Track tension on our crawler mower is set by pushing the front wheel's axle forward with threaded rods. This part anchors the outer rod to the track beam.

The beam's outer face is flat, upright, 4 mm mild steel. The M12 rod runs parallel to it, 14 mm out, level with the axle line. A nut and a 24 mm washer bear on each side of your part. On the beam's face you have 33 mm below the axle line and 34 mm above. The axle's slot starts 10 mm ahead of the part's middle.

The worst push along the rod is 2 kN, when the machine reverses at peak torque. Mud, stones and wet grass reach it. The nuts must turn with an ordinary spanner. We build 800 a year.

A flat plate standing square off the beam is enough: the rod passes through it and the nuts clamp both faces. It is laser-cut S235, welded to the beam along 42 mm of its 60 mm edge and powder coated with the frame.

The thickness follows from bending at the weld. The push acts 14 mm out: 2,000 × 14 / (42 × 5² / 6) = 160 MPa, below the 235 MPa yield. At 4 mm it would be 250 MPa, so 5 mm it is.

The plate reaches 30 mm both below and above the axle line, inside the flat of the beam. It stands out 36 mm; the washer's outer rim ends at 26 mm. Its inner rim comes within 2 mm of the beam, where a 4 mm fillet weld would reach 2 mm under it and keep it from bearing flat. So the weld is left out for 9 mm each way from the axle line, and a notch 1 mm deep in the plate's edge shows the welder where. The plate's height makes up for that gap: a 44 mm edge would keep only 26 mm of weld, and 2,000 × 14 / (26 × 5² / 6) = 258 MPa is above yield. The hole is 13 mm, which lets the rod find its own line. The outer corners are rounded to 4 mm.

The part in FreeCAD (millimetres):

```python
"""Tension lug."""

import FreeCAD as App
import Part
from FreeCAD import Vector

CLEAR = {3: 3.4, 4: 4.5, 5: 5.5, 6: 6.6, 8: 9, 10: 11, 12: 13}  # screw clearance holes
EYE_T = 8
ROD_D = 12
ROD_OUT = EYE_T + ROD_D / 2  # from the beam's cheek
LUG_T = 5
WELD_GAP, NOTCH = 9, 1  # no weld so far each way from the rod, where the washer bears; a notch this deep marks it

piece = Part.makeBox(36, 60, LUG_T, Vector(0, -30, -LUG_T / 2))
corners = [e for e in piece.Edges if e.CenterOfMass.x > 35.9 and abs(e.CenterOfMass.y) > 29.9]
piece = piece.makeFillet(4, corners)

notch = Part.makeBox(NOTCH + 1, 2 * WELD_GAP, LUG_T + 2, Vector(-1, -WELD_GAP, -LUG_T / 2 - 1))
hole = Part.makeCylinder(CLEAR[12] / 2, LUG_T + 2, Vector(ROD_OUT, 0, -LUG_T / 2 - 1))

result = piece.cut(notch).cut(hole)
Part.show(result)
```
